- Outboard half of a fork that anchors the rear eye of a deck-lift actuator to a mower's frame rail.
- Datum: the axis of the 8 mm anchor pin.
- The actuator's eye is 17 mm wide. This half may begin 9 mm from the actuator's centre line; the body wall is at 20.5 mm.
- The rail's flat steel top lies 25.9 mm below the pin.
- The actuator's gearbox, 38 mm across, begins 14 mm ahead of the pin and swings about 6 degrees with it.
- Load: 1,500 N, rearward and slightly down, shared equally by the two halves.
- Outdoors, painted frame.
- Two per machine, 800 a year.

The load on this half is 750 N, and it lies in the plane of the plate, so a flat lug is enough. I cut it by laser from 4 mm S235 and weld it upright on the rail.

The eye has a radius of 11 mm round an 8.5 mm hole. That keeps the lug 3 mm clear of the gearbox, and the front edge drops straight down from there.

The push is rearward, so the foot runs out behind the pin: from 11 mm ahead to 28 mm behind, 39 mm in all. The bending moment at the weld is 750 × 25.9 = 19 N m. On a section of 39 × 4 mm that is about 19 MPa, low for this steel and for the weld.

At 4 mm thick the lug also leaves 7.5 mm to the wall for the pin's end and its clip.

CAD program (CadQuery, mm):

```python
"""Outer actuator lug. It stands on the rail."""

import math
import cadquery as cq

BEAM_T = 4
RAIL_H = 40
PIVOT_X, PIVOT_Z = (-308, -12), 296
CRANK_PIN = (4, 72)
ACTUATOR_OUT = 200
ACTUATOR_TILT = 7.5
SMALL_PIN_HOLE = 8.5


def polar(r, degrees, centre=(0, 0)):
    return (centre[0] + r * math.cos(math.radians(degrees)), centre[1] + r * math.sin(math.radians(degrees)))


ACTUATOR_PIN = polar(ACTUATOR_OUT, -ACTUATOR_TILT, (PIVOT_X[0] + CRANK_PIN[0], PIVOT_Z + CRANK_PIN[1]))
RAIL_TOP = PIVOT_Z + RAIL_H / 2
lap = 0

foot = RAIL_TOP - ACTUATOR_PIN[1] - lap
lug = (
    cq.Workplane("XY")
    .moveTo(-11, foot)
    .lineTo(28, foot)
    .lineTo(*polar(11, 35))
    .threePointArc((0, 11), (-11, 0))
    .close()
    .moveTo(0, 0)
    .circle(SMALL_PIN_HOLE / 2)
    .extrude(BEAM_T)
)

result = lug
```
